- Job: end a 50 mm² stranded copper cable and connect it to a flat copper terminal. 500,000 a year, low cost.
- Datum: the stud's axis where it meets the terminal face. The face extends under the whole part, and nothing may go below it.
- Terminal: M10 stud, 20 mm flat washer on top, clamped with 20 kN.
- Cable: strands up to 10 mm across. Its axis runs straight back from the stud, 6.8 mm above the face at 29 mm from the datum, rising 5° away from it.
- Joint to the cable: crimped in a hexagon die, 10 mm across flats.
- Current: 150 A at no more than 4 A/mm²; 5.75 kA for one second.
- Pull along the cable: 3,000 N for a minute.
- Surroundings: -40 to +80 °C, damp.
- Room: 60 mm long, 22 mm wide. Mass under 25 g.

The crimp die sets the section. A 10 mm hexagon holds 86.6 mm², so the 50 mm² of strands plus the barrel should slightly exceed that. Annealed copper tube of 13.5 × 1.2 mm adds 46.4 mm², which is squeezed 10 % past solid, and its 11.1 mm bore admits the strands. At 150 A it carries 3.2 A/mm².

One end is pressed shut cold, so both walls form a palm 20 mm wide and 2.4 mm thick with the same section as the barrel. The 10.5 mm hole is 11 mm from the tip and 13 mm from the neck, so the washer lies flat. A hollow neck 16 mm long leads to 14 mm of straight barrel, tilted 5° to follow the cable. The mouth is chamfered 0.4 mm to guide the strands.

Tin plating protects the contact faces from damp. The pull puts 139 MPa beside the hole and will bend the soft palm, so samples need a pull test.

CAD program (FreeCAD, mm):

```python
"""Lug. The origin is the palm's tip on the terminal face, 11 mm ahead of the stud's axis; x runs towards the cable, z away from the terminal."""

import FreeCAD as App
import Part
from FreeCAD import Vector
from math import comb, cos, pi, radians, sin

TUBE_D = 13.5  # crimped in a hexagon die of 10 across flats; DIN 46235's die for 50 mm2 is too large
WALL = 1.2
BORE_D = TUBE_D - 2 * WALL
PALM_W = 20
PALM_T = 2 * WALL  # the two walls, pressed shut
FOLD_Y = PALM_W / 2 - WALL  # centre of the folded edges
TIP_R = 15
HOLE_D = 10.5  # ISO 273 fine, for an M10 stud; bolted with a flat and a conical washer
HOLE_X = 11
EDGE_ROLL = 0.4  # of the cut edges at the tip and the hole
SEAM = 0.1  # the line between the walls
BARREL_X = 40  # where the neck ends and the cylinder starts
BARREL_L = 14
RISE = 5  # degrees up from the contact face
RISE_R = 20  # of the tube's axis
LEAD_IN = 0.4  # guides the strands
EDGE_BREAK = 0.2  # round the rim
FOOT_X = 24  # clears an ISO 7089 M10 washer
OUTSIDE = [(90, 1.5, 11.5), (10, 5.5, 9), (-50, 5.5, 10.5), (-90, 2, 6)]
INSIDE = [(90, 2.5, 11), (-5, 6.5, 10.5), (-40, 5.5, 10.5), (-90, 2, 6)]  # a wall further in
SECTIONS = 14  # closer together at the ends
ROOT = App.Placement(
    Vector(BARREL_X, 0, TUBE_D / 2 + RISE_R * (1 - cos(radians(RISE)))),
    App.Rotation(Vector(0, 1, 0), -RISE) * App.Rotation(Vector(1, 1, 1), 120),  # z along the barrel, x along y
)


def guide(start, radius, angle, lead, trail):
    """Points on a Bezier curve that leaves the palm and meets the barrel without a kink, but for some 4 degrees at the keel."""
    end = ROOT.multVec(Vector(radius * cos(radians(angle)), radius * sin(radians(angle)), 0))
    front = start + Vector(lead, 0, 0)
    back = end - ROOT.Rotation.multVec(Vector(0, 0, 1)) * trail
    back.z = max(back.z, start.z)  # nothing stands below the contact face
    poles = [start, front, front, back, end]
    stations = [(1 - cos(pi * k / SECTIONS)) / 2 for k in range(1, SECTIONS)]
    return [sum((pole * (comb(4, i) * t ** i * (1 - t) ** (4 - i)) for i, pole in enumerate(poles)), Vector())
            for t in stations]


def flat_section(thickness):
    """The flat, round-edged section at the palm's end."""
    top, bottom = WALL + thickness / 2, WALL - thickness / 2
    side = FOLD_Y + thickness / 2
    a, b = Vector(FOOT_X, -FOLD_Y, top), Vector(FOOT_X, FOLD_Y, top)
    c, d = Vector(FOOT_X, FOLD_Y, bottom), Vector(FOOT_X, -FOLD_Y, bottom)
    return Part.Wire([
        Part.LineSegment(a, b).toShape(),
        Part.Arc(b, Vector(FOOT_X, side, WALL), c).toShape(),
        Part.LineSegment(c, d).toShape(),
        Part.Arc(d, Vector(FOOT_X, -side, WALL), a).toShape(),
    ])


def neck_section(crown, flank, belly, keel):
    """An arc over and an arc under, joined by two round folds."""
    over, under = (Part.Arc(Vector(p.x, -p.y, p.z), mid, p).toShape() for mid, p in ((crown, flank), (keel, belly)))
    over_end = over.tangentAt(over.LastParameter)
    under_end = under.tangentAt(under.LastParameter)
    down, up, chord = (Vector(0, v.y, v.z) for v in (over_end, under_end, flank - belly))
    reach = chord.Length / 3 / cos(down.getAngle(up * -1) / 4) ** 2
    curve = Part.BezierCurve()
    curve.setPoles([flank, flank + over_end * (reach / down.Length),
                    belly + under_end * (reach / up.Length), belly])
    fold = curve.toShape()
    return Part.Wire([over, fold, under, fold.mirror(Vector(0, 0, 0), Vector(0, 1, 0))])


def neck(thickness, diameter, guides):
    """The loft from a flat, round-edged section at the palm's end to a circle at the barrel's root."""
    top, bottom = WALL + thickness / 2, WALL - thickness / 2
    starts = [(0, top), (FOLD_Y, top), (FOLD_Y, bottom), (0, bottom)]
    curves = [guide(Vector(FOOT_X, *start), diameter / 2, *row) for start, row in zip(starts, guides)]
    flank, belly = guides[1][0], guides[2][0]
    turns = [flank, 180 - flank, 180 - belly, 360 + belly, 360 + flank]
    ring = Part.Wire([Part.makeCircle(diameter / 2, Vector(0, 0, 0), Vector(0, 0, 1), a, b)
                      for a, b in zip(turns, turns[1:])])
    ring.Placement = ROOT
    sections = [flat_section(thickness), *map(neck_section, *curves), ring]
    return Part.makeLoft(sections, True, False, False, 8)  # solid, not ruled, not closed, degree up to 8


# Palm with folded edges, trimmed to an arc
lug = Part.Face(flat_section(PALM_T)).extrude(Vector(-FOOT_X, 0, 0))
lug = lug.common(Part.makeCylinder(TIP_R, TUBE_D, Vector(TIP_R, 0, -TUBE_D / 2)))
tip = min(lug.Faces, key=lambda f: f.CenterOfMass.x)
lug = lug.makeFillet(EDGE_ROLL, tip.Edges)

# Seam between the walls, seen at the tip
seam = Part.makeBox(TIP_R, 2 * FOLD_Y, SEAM, Vector(-TIP_R / 2, -FOLD_Y, WALL - SEAM / 2))
seam = seam.cut(Part.makeCylinder(TIP_R - SEAM, SEAM, Vector(TIP_R, 0, WALL - SEAM / 2)))
lug = lug.cut(seam)

# Stud hole
lug = lug.cut(Part.makeCylinder(HOLE_D / 2, PALM_T, Vector(HOLE_X, 0, 0)))
hole_top = Vector(HOLE_X, 0, PALM_T)
lug = lug.makeFillet(EDGE_ROLL, [e for e in lug.Edges if (e.CenterOfMass - hole_top).Length < 0.01])

# Hollow neck
lug = lug.fuse(neck(PALM_T, TUBE_D, OUTSIDE))
lug = lug.cut(neck(SEAM, BORE_D, INSIDE))

# Barrel
barrel = Part.makeCylinder(TUBE_D / 2, BARREL_L).cut(Part.makeCylinder(BORE_D / 2, BARREL_L))
for diameter, size in ((BORE_D, LEAD_IN), (TUBE_D, EDGE_BREAK)):
    mouth = [e for e in barrel.Edges
             if e.CenterOfMass.z > BARREL_L - 0.01 and abs(e.Length - pi * diameter) < 0.01]
    barrel = barrel.makeChamfer(size, mouth)
barrel.Placement = ROOT
lug = lug.fuse(barrel).removeSplitter()

result = lug
Part.show(result)
```
